Behind a servo motor's housing, this shield carries the rear bearing, a brake, a tacho carrier and a cover. Distances run rearward from the housing's end; angles anticlockwise from the right, seen from the rear.
- Housing: bore 123, O-ring 118 x 2; M6 threads at radius 70.7, 30° above and below horizontal; 3 mm pin, 3 proud, radius 66.5, 0°.
- Stay within 140 square; leave corners beyond 48 from both centre planes open for bolts.
- Brake: 84 across, rear face at 8, M4 threads on a 71 circle at 90°, 210°, 330°; 3 mm pin at radius 35.5, 0°; 6.5 N m.
- Bearing: 52 x 15 from 10, free to slide, 0.2 kN; spring washer behind, 2.4 high.
- Carrier: 94 across, seat at 31, 44 mm spigot, M4 screws at radius 42, 30°, 150°, 270°.
- Cover: 121.8 across, seat at 41, 3 deep; flat rubber gasket 121.6 x 114.6, clamped to 1.2; M4 screws at radius 53, 90°, 210°, 330°.
- Coolant, 100 °C. Yearly: 1,500.

Five neighbours meet on one axis, so a single A356 casting from a gravity die takes them all. It is turned on both sides, drilled and painted.

A 7 mm web joins the outer drum to a central hub. From the front, a shallow 84.04 mm bore centres the brake against its seat at 8. Behind that the bearing bore runs on to a shoulder at 27.4, which supports the spring washer. The bore is held to G6, 0.010 to 0.029 over size, so the outer ring can slide as the shaft grows. The hub keeps 4.5 mm of wall round it, plenty for 0.2 kN.

Three posts, joined to the hub and drum by ribs, bring the carrier's threads up to its seat. Three lugs on the drum's wall take the cover's screws and stay clear of the 94 mm carrier. The drum is 126 mm across, so its end forms a 2 mm rim round the cover. The plate's corners follow the open corners that the bolts need.

CAD program (CadQuery, mm):

```python
"""Rear shield."""

import math
import cadquery as cq

FRAME = 140
DRAFT = 1.5
CAST_FILLET = 2
LEAD_IN = 0.5
PILOT_PLAY, SPIGOT_PLAY = 0.04, 0.08
BEARING_FIT = 0.01  # on the radius: the middle of G6 for the bearing's bore
PITCH = {2.5: 0.45, 3: 0.5, 4: 0.7, 6: 1, 8: 1.25}
TAP_DRILL = {2.5: 2.05, 3: 2.5, 4: 3.3, 6: 5, 8: 6.8}
CLEARANCE = {2.5: 2.9, 3: 3.4, 4: 4.5, 6: 6.6}
DRILL_POINT = 140
GROOVE_DEPTH = 1.55
GROOVE_WIDTH = 2.7
TIE_R = 70.7
TIE_ANGLE = 30
TIE_THREAD = 6
RIB = 4
SPIGOT_L, GROOVE_FROM = 8, 2.3
DOWEL_D = 3
DOWEL_R = 66.5
DOWEL_FIT = 0.02
DOWEL_PLAY = 0.2
HOUSING_END_AT = 232
FACE_W = 90
CORNER_R = 10
REAR_BORE = 123
BORE_LEAD_IN = 1
REAR_BEARING, REAR_BEARING_AT = (25, 52, 15, 33.6), 242
WAVE_AT = REAR_BEARING_AT + REAR_BEARING[2]
WAVE_H = 2.4
BRAKE_D = 84
BRAKE_L = 30
BRAKE_AT = 210
BRAKE_CIRCLE = 71
SHIELD_T, SHIELD_HIGH, SHIELD_L, DRUM_D, PAD_D, PAD_H, PAD_SPOT_D, PAD_SPOT = 4, 131, 44, 126, 15, 6.5, 11, 1
BAND_FROM, BAND_ARC, BAND_H = 98, 27, 0.6
DRUM_BORE, SHIELD_POCKET_D, SHIELD_WEB, SHIELD_WEB_T = 115, 113, 6.5, 7
REAR_HUB_D, REAR_HUB_L, REAR_HUB_BORE = 61, 31, 44
POST_D, POST_R, POST_ANGLE, POST_THREAD_DEPTH = 10, 42, 30, 10
LUG_D, LUG_R, LUG_ANGLE, LUG_THREAD_DEPTH = 10, 53, 90, 13
RECESS, BRAKE_SPOT_D, BRAKE_SPOT = 3, 8, 13
BRAKE_SEAT = BRAKE_AT + BRAKE_L - HOUSING_END_AT
COVER_D = 122


def polar(r, angle):
    return (r * math.cos(math.radians(angle)), r * math.sin(math.radians(angle)))


def circle_of(count, r, start=0):
    return [polar(r, start + 360 * k / count) for k in range(count)]


def lean(height, angle=DRAFT):
    return height * math.tan(math.radians(angle))


SIDE_TIES = [polar(TIE_R, a) for a in (TIE_ANGLE, 180 - TIE_ANGLE, 180 + TIE_ANGLE, -TIE_ANGLE)]
BRAKE_HOLES = circle_of(3, BRAKE_CIRCLE / 2, LUG_ANGLE)
POSTS = circle_of(3, POST_R, POST_ANGLE)
LUGS = circle_of(3, LUG_R, LUG_ANGLE)
BRAKE_DOWEL = (BRAKE_CIRCLE / 2, 0)


def outline(points):
    """A closed sketch through (u, v) points; a third number rounds that corner."""
    sketch = cq.Sketch().polygon([p[:2] for p in points + points[:1]])
    for u, v, r in [p for p in points if len(p) == 3]:
        sketch = sketch.reset().vertices(cq.NearestToPointSelector((u, v, 0))).fillet(r)
    return sketch.reset()


def level(z):
    return cq.Workplane("XY", origin=(0, 0, z))


def drill_depth(thread, depth):
    """How deep the core hole of a blind thread is, to its shoulder."""
    return depth + 2 * PITCH[thread]


def point_length(d):
    return d / 2 / math.tan(math.radians(DRILL_POINT / 2))


def tapped_holes(thread, depth, points, z):
    """Blind threads with their core holes, down from each point at height z."""
    core, shoulder = TAP_DRILL[thread], drill_depth(thread, depth)
    hole = (
        cq.Workplane("XZ")
        .polyline([
            (0, 0),
            (thread / 2, 0),
            (thread / 2, -depth),
            (core / 2, -depth),
            (core / 2, -shoulder),
            (0, -shoulder - point_length(core)),
        ])
        .close()
        .revolve(360, (0, 0, 0), (0, 1, 0))
        .val()
    )
    return level(z).pushPoints(points).eachpoint(lambda loc: hole.moved(loc))


def spigot(d, root, way):
    """The outside of a spigot with its O-ring groove and lead-in, from its root to its end."""
    r = (d - SPIGOT_PLAY) / 2
    floor = d / 2 - GROOVE_DEPTH
    steps = [(r, 0), (r, GROOVE_FROM), (floor, GROOVE_FROM), (floor, GROOVE_FROM + GROOVE_WIDTH), (r, GROOVE_FROM + GROOVE_WIDTH), (r, SPIGOT_L - LEAD_IN), (r - LEAD_IN, SPIGOT_L)]
    return [(radius, root + way * z) for radius, z in steps]


def ribs(inner, outer, count, start, top, floor):
    """Drafted radial ribs between two radii; they reach 1 into hub, wall and floor."""
    height = top - floor + 1
    spread = 2 * lean(height, 2 * DRAFT)
    return (
        level(floor - 1)
        .polarArray((inner + outer) / 2, start, 360, count)
        .rect(outer - inner + 2 + spread, RIB + spread)
        .extrude(height, taper=2 * DRAFT)
    )


DRUM_ROOT_R = DRUM_D / 2 + lean(SHIELD_L - SHIELD_T)
SHIELD_FLOOR = SHIELD_WEB + SHIELD_WEB_T
SHIELD_ROOM = [  # from the rim to the hub's end
    (DRUM_BORE / 2, SHIELD_L - RECESS),
    (DRUM_BORE / 2 - lean(SHIELD_L - RECESS - SHIELD_FLOOR), SHIELD_FLOOR, CAST_FILLET),
    (REAR_HUB_D / 2 + lean(REAR_HUB_L - SHIELD_FLOOR), SHIELD_FLOOR, CAST_FILLET),
    (REAR_HUB_D / 2, REAR_HUB_L),
]
SHIELD_POCKET = [(SHIELD_POCKET_D / 2 - lean(SPIGOT_L + SHIELD_WEB, 2 * DRAFT), SHIELD_WEB, CAST_FILLET), (SHIELD_POCKET_D / 2, -SPIGOT_L)]
SHIELD_BORES = [  # from the web to the hub's end
    ((BRAKE_D + PILOT_PLAY) / 2 + LEAD_IN, SHIELD_WEB),
    ((BRAKE_D + PILOT_PLAY) / 2, SHIELD_WEB + LEAD_IN),
    ((BRAKE_D + PILOT_PLAY) / 2, BRAKE_SEAT),
    (REAR_BEARING[1] / 2 + BEARING_FIT + BORE_LEAD_IN, BRAKE_SEAT),
    (REAR_BEARING[1] / 2 + BEARING_FIT, BRAKE_SEAT + BORE_LEAD_IN),
    (REAR_BEARING[1] / 2 + BEARING_FIT, WAVE_AT + WAVE_H - HOUSING_END_AT),
    (REAR_HUB_BORE / 2, WAVE_AT + WAVE_H - HOUSING_END_AT),
    (REAR_HUB_BORE / 2, REAR_HUB_L - LEAD_IN),
    (REAR_HUB_BORE / 2 + LEAD_IN, REAR_HUB_L),
]
SHIELD_RIM = [(COVER_D / 2 + LEAD_IN, SHIELD_L), (COVER_D / 2, SHIELD_L - LEAD_IN), (COVER_D / 2, SHIELD_L - RECESS)]


def shield_corners():
    """The plate follows the housing's outline, without its grooves, and is lower at top and bottom."""
    b = FACE_W / 2
    quarter = [(FRAME / 2, b, CAST_FILLET), (b, b, CORNER_R), (b, SHIELD_HIGH / 2, 2 * CAST_FILLET)]
    half = quarter + [(-x, y, r) for x, y, r in quarter[::-1]]
    return half + [(-x, -y, r) for x, y, r in half]


def shield_lug():
    """A lug for one of the cover's screws, which grows out of the wall; it lies on +x."""
    height = SHIELD_L - RECESS - SHIELD_FLOOR + 1
    r = LUG_D / 2 + lean(height)
    end = DRUM_BORE / 2 + 1 + lean(height)
    return (
        level(SHIELD_FLOOR - 1)
        .moveTo(LUG_R, -r)
        .lineTo(end, -r)
        .lineTo(end, r)
        .lineTo(LUG_R, r)
        .threePointArc((LUG_R - r, 0), (LUG_R, -r))
        .close()
        .extrude(height, taper=DRAFT)
    )


def shield_plate():
    plate = level(0).placeSketch(outline(shield_corners())).extrude(SHIELD_T, taper=DRAFT)
    pads = level(SHIELD_T).pushPoints(SIDE_TIES).circle(PAD_D / 2).extrude(PAD_H + PAD_SPOT - SHIELD_T, taper=2 * DRAFT)
    bore = level(0).circle(REAR_BORE / 2 - 2).extrude(SHIELD_T)
    return plate.union(pads).cut(bore)


def shield_features():
    """The low band on the drum, and inside it the cover's lugs and the tacho's posts on their ribs."""
    band = [(DRUM_ROOT_R - 1, SHIELD_T), (DRUM_ROOT_R + BAND_H, SHIELD_T), (DRUM_D / 2 + BAND_H, SHIELD_L), (DRUM_D / 2 - 1, SHIELD_L)]
    features = [
        cq.Workplane("XZ")
        .polyline(band)
        .close()
        .revolve(BAND_ARC, (0, 0, 0), (0, 1, 0))
        .rotate((0, 0, 0), (0, 0, 1), BAND_FROM)
    ]
    lug = shield_lug()
    features += [lug.rotate((0, 0, 0), (0, 0, 1), LUG_ANGLE + 120 * k) for k in range(3)]
    post_h = REAR_HUB_L - SHIELD_FLOOR + 1
    features.append(level(SHIELD_FLOOR - 1).pushPoints(POSTS).circle(POST_D / 2 + lean(post_h)).extrude(post_h, taper=DRAFT))
    features.append(ribs(REAR_HUB_D / 2, DRUM_BORE / 2, 3, POST_ANGLE, REAR_HUB_L - RIB, SHIELD_FLOOR))
    return features


drum = [(DRUM_ROOT_R, 0), (DRUM_ROOT_R, SHIELD_T), (DRUM_D / 2, SHIELD_L)]
section = [*drum, *SHIELD_RIM, *SHIELD_ROOM, *SHIELD_BORES[::-1], *SHIELD_POCKET, *spigot(REAR_BORE, 0, -1)[::-1]]
shield = shield_plate().union(
    cq.Workplane("XZ").placeSketch(outline(section)).revolve(360, (0, 0, 0), (0, 1, 0))
)
for feature in shield_features():
    shield = shield.union(feature)

shield = (
    shield
    .copyWorkplane(level(PAD_H + PAD_SPOT))
    .pushPoints(SIDE_TIES)
    .cboreHole(CLEARANCE[TIE_THREAD], PAD_SPOT_D, PAD_SPOT)
    .copyWorkplane(level(SHIELD_L))
    .pushPoints([(DOWEL_R, 0)])
    .hole(DOWEL_D + DOWEL_PLAY)
    .copyWorkplane(level(SHIELD_L))
    .pushPoints([BRAKE_DOWEL])
    .hole(DOWEL_D - DOWEL_FIT)
    .copyWorkplane(level(SHIELD_FLOOR + CAST_FILLET + 1))
    .pushPoints(BRAKE_HOLES)
    .cboreHole(CLEARANCE[4], BRAKE_SPOT_D, SHIELD_FLOOR + CAST_FILLET + 1 - BRAKE_SPOT)
    .cut(tapped_holes(4, POST_THREAD_DEPTH, POSTS, REAR_HUB_L))
    .cut(tapped_holes(4, LUG_THREAD_DEPTH, LUGS, SHIELD_L - RECESS))
)

result = shield
```
